A sliding tray carries a 10 kg photo printer out of a kiosk's side. Datum: x back from the outer face of its removable front, y from the middle, z up from the tray's underside.
- Printer: 338 x 272 mm, face at x = 83.5, with 7 mm of foam behind it. A 25 mm strap at x = 255 holds it down.
- Slides: mounting faces 284 apart; M4 at x = 37, 227 and 417, z = 24.
- The front hangs on 7.1 mm pins in the tray's sides, at x = 16, z = 17 and 77. It takes 100 N of push or pull at z = 159.
- Magnetic catch: poles at x = 430, y = 0, z = 8 to 17.
- Locking pin, 6 mm, from above at x = 446, y = 118, under a fixed bar whose underside is at z = 3.
- Cable arm: M4 pivot on a seat at x = 455, y = 45, z = 55, with a clip 22 mm beside it.
- Earth lead, since the printer runs on 230 V: M4 stud at x = 430, y = 45, z = 30.
- Spilt drink must leave near x = 74, y = 70.
- 100 a year.

The catch needs something magnetic, so the tray is steel: 1.5 mm DC01, laser cut, folded and powder coated. The back lip, 170 mm wide, is the face that the magnet holds, and it also stops the foam. A 4 mm hole in it takes the earth lead's stud; the lip is masked there, since paint would insulate the terminal.

The sides are 44 mm high for the slides' screws. At the front they rise to 91 mm to reach the upper pins. With 100 N at z = 159, the upper pair carries 100 x 142 / 60 = 237 N. Each ear is 64 mm long at its root and 32 mm at the top, so it is stiff along the pull.

A flat tongue 24 mm wide runs back under the bar with 1.5 mm to spare. Its 8 mm hole gives the locking pin 2 mm of play. Nearer the middle, an ear folded from the lip rises to z = 55 for the cable arm.

Two 30 x 8 mm slots pass the strap under the bed, and an 8 x 60 mm slot drains it.

The part in FreeCAD (millimetres):

```python
"""Tray. Its underside lies on z = 0; a tongue runs back under the locking pin, and an ear under the cable arm.

Here x runs forward from the kiosk's middle, and the front's outer face lies on x = 295: the brief's x is 295 less this one.
"""

import math

import FreeCAD as App
import Part
from FreeCAD import Vector

PLATE = 3
STEEL, STEEL_R = 1.5, 1.5  # the tray's steel sheet
CLINCH = {2.5: (4.2, 6.3, 1.5), 3: (4.2, 6.3, 1.5), 4: (5.4, 7.9, 2), 5: (6.4, 8.7, 2), 6: (8.7, 11, 4)}  # shank, body, height
FOOT_T = 6
FOOT_PLATE_T = 5
PAD_H = 4
LEG_FREE = 230
FOOT_TOP = PAD_H + FOOT_PLATE_T + FOOT_T
WIDTH = 600
BOTTOM = FOOT_TOP + LEG_FREE
COVER_T = 5
SLIDE_MOVING_HOLES = (35, 225, 415)
TRAY_W, TRAY_H, TRAY_Z, TRAY_LIP = 284, 44, BOTTOM + 74, 170
LIP_STUD = (45, 30)  # for the earth lead
PIN_D = 7.1
PIN_BACK = 16
PIN_ZS = (17, 77)
PIN_EAR, PIN_EAR_OVER = (32, 64), 14  # the tray's sides rise to the upper pins: length at the top and at the root, and height over the pin
TRAY_DRAIN, TRAY_DRAIN_AT = (8, 60), (221, 70)  # size and place: spilt drink leaves the tray here, forward of the mains wiring below it
WELL_L = 82
PRINTER = (338, 272, 168)
BUFFER_SET = 7
STRAP_X = 40
STRAP_W = 25
STRAP_Y = 122
STRAP_SLOT = 8
BAR = 28
BOLT_Y = 118
TONGUE_W = 24
TONGUE_HOLE = 8
TRAY_FACE = WIDTH / 2 - COVER_T
PRINTER_FACE = TRAY_FACE - STEEL - WELL_L
TRAY_END = PRINTER_FACE - PRINTER[0] - BUFFER_SET - STEEL
SLIDE_X, SLIDE_Z = TRAY_FACE - 2, TRAY_Z + 24
RIB_TOP = TRAY_Z + TRAY_H
BAR_X = TRAY_END - 2 - BAR / 2
ARM_XS = (-205, -160)
ARM_Y = 45
ARM_Z = RIB_TOP + 8
ARM_GAP = CLINCH[4][2]
EAR_W, EAR_OVER, EAR_CLIP = 42, 10, 22  # the ear takes the cable arm's pivot and a clip
EAR_ZS = (ARM_Z - ARM_GAP, ARM_Z + PLATE)  # tops of the cable arm's two seats: on the fixed bar, and on the tray's ear


def rounded(points, radii):
    """A flat face with straight sides, each corner rounded to its own radius (0: sharp)."""
    corners = []
    for i, (p, r) in enumerate(zip(points, radii)):
        if not r:
            corners.append((p, None, p))
            continue
        u = (points[i - 1] - p).normalize()
        v = (points[(i + 1) % len(points)] - p).normalize()
        half = u.getAngle(v) / 2
        reach = r / math.tan(half)
        middle = p + (u + v).normalize() * (r / math.sin(half) - r)
        corners.append((p + u * reach, middle, p + v * reach))
    edges = []
    for i, (first, middle, last) in enumerate(corners):
        if middle is not None:
            edges.append(Part.Arc(first, middle, last).toShape())
        following = corners[(i + 1) % len(corners)][0]
        if last.distanceToPoint(following) > 1e-6:
            edges.append(Part.LineSegment(last, following).toShape())
    return Part.Face(Part.Wire(edges))


def folded(points, thickness, radius):
    """The section of sheet that is folded along a line through its middle, by right angles that all turn the same way."""
    ways = [(b - a).normalize() for a, b in zip(points, points[1:])]
    axis = ways[0].cross(ways[1])
    inward = [axis.cross(way) * (thickness / 2) for way in ways]
    steps = [inward[0]] + [a + b for a, b in zip(inward, inward[1:])] + [inward[-1]]
    inner = [p + s for p, s in zip(points, steps)]
    outer = [p - s for p, s in zip(points, steps)]
    bends = len(points) - 2
    return rounded(inner + outer[::-1], [0] + [radius] * bends + [0, 0] + [radius + thickness] * bends + [0])


def slot(x, y, length, width, radius):
    """A cutter for a rounded rectangle through the tray's bed, centred on x, y."""
    corners = [Vector(x + i * length / 2, y + j * width / 2, -1) for i, j in ((-1, -1), (1, -1), (1, 1), (-1, 1))]
    return rounded(corners, [radius] * 4).extrude(Vector(0, 0, STEEL + 2))


side, end, bed = (TRAY_W - STEEL) / 2, TRAY_END + STEEL / 2, STEEL / 2
start, ear = TRAY_END + STEEL + STEEL_R + 2, EAR_ZS[1] - TRAY_Z - STEEL / 2
nose, crown = TRAY_FACE - STEEL, PIN_ZS[1] + PIN_EAR_OVER

# bed and sides, and the lip at the back
channel = folded([Vector(start, y, z) for y, z in ((-side, TRAY_H), (-side, bed), (side, bed), (side, TRAY_H))], STEEL, STEEL_R)
lip = folded([Vector(x, -TRAY_LIP / 2, z) for x, z in ((end, TRAY_H), (end, bed), (start, bed))], STEEL, STEEL_R)
tray = channel.extrude(Vector(nose - start, 0, 0)).fuse(lip.extrude(Vector(0, TRAY_LIP, 0))).removeSplitter()
tops = [e for e in tray.Edges if abs(e.CenterOfMass.z - TRAY_H) < 0.01 and e.Length < 2 * STEEL and e.CenterOfMass.x < 0]
tray = tray.makeFillet(3, tops)

# ears for the upper pins
ears = []
for y in (-side, side):
    outline = [(nose - PIN_EAR[1], TRAY_H), (nose, TRAY_H), (nose, crown), (nose - PIN_EAR[0], crown)]
    face = rounded([Vector(x, y - STEEL / 2, z) for x, z in outline], [0, 0, 5, 5])
    ears.append(face.extrude(Vector(0, STEEL, 0)))
tray = tray.multiFuse(ears).removeSplitter()

# holes through both sides, and the earth lead's in the lip
holes = [(SLIDE_X - back, SLIDE_Z - TRAY_Z, CLINCH[4][0]) for back in SLIDE_MOVING_HOLES]
holes += [(TRAY_FACE - PIN_BACK, z, PIN_D) for z in PIN_ZS]
cutters = [Part.makeCylinder(d / 2, 2 * TRAY_W, Vector(x, -TRAY_W, z), Vector(0, 1, 0)) for x, z, d in holes]
cutters.append(Part.makeCylinder(4 / 2, STEEL + 2, Vector(TRAY_END - 1, *LIP_STUD), Vector(1, 0, 0)))
tray = tray.cut(cutters)

# the cable arm's ear
arm_ear = folded([Vector(x, ARM_Y - EAR_OVER, z) for x, z in ((end, TRAY_H), (end, ear), (ARM_XS[1] - EAR_OVER, ear))], STEEL, STEEL_R)
tray = tray.fuse(arm_ear.extrude(Vector(0, EAR_W, 0))).removeSplitter()
tips = [e for e in tray.Edges if abs(e.CenterOfMass.x - (ARM_XS[1] - EAR_OVER)) < 0.01 and abs(e.Length - STEEL) < 0.01]
tray = tray.makeFillet(5, tips)
cutters = []
for y, d in ((ARM_Y, CLINCH[4][0]), (ARM_Y + EAR_CLIP, PIN_D)):
    cutters.append(Part.makeCylinder(d / 2, STEEL + 2, Vector(ARM_XS[1], y, ear - STEEL / 2 - 1)))

# strap slots and drain
for s in (-1, 1):
    cutters.append(slot(STRAP_X, s * (STRAP_Y + STRAP_SLOT / 2), STRAP_W + 5, STRAP_SLOT, 2))
cutters.append(slot(*TRAY_DRAIN_AT, *TRAY_DRAIN, 2))
tray = tray.cut(cutters)

# tongue
left, right = BOLT_Y + TONGUE_W / 2, BOLT_Y - TONGUE_W / 2
sides = Part.makePolygon([Vector(BAR_X, left, 0), Vector(start, left, 0), Vector(start, right, 0), Vector(BAR_X, right, 0)])
tip = Part.Arc(Vector(BAR_X, right, 0), Vector(BAR_X - TONGUE_W / 2, BOLT_Y, 0), Vector(BAR_X, left, 0)).toShape()
tongue = Part.Face(Part.Wire(sides.Edges + [tip])).extrude(Vector(0, 0, STEEL))
tongue = tongue.cut(Part.makeCylinder(TONGUE_HOLE / 2, STEEL + 2, Vector(BAR_X, BOLT_Y, -1)))
tray = tray.fuse(tongue).removeSplitter()

result = tray
Part.show(result)
```
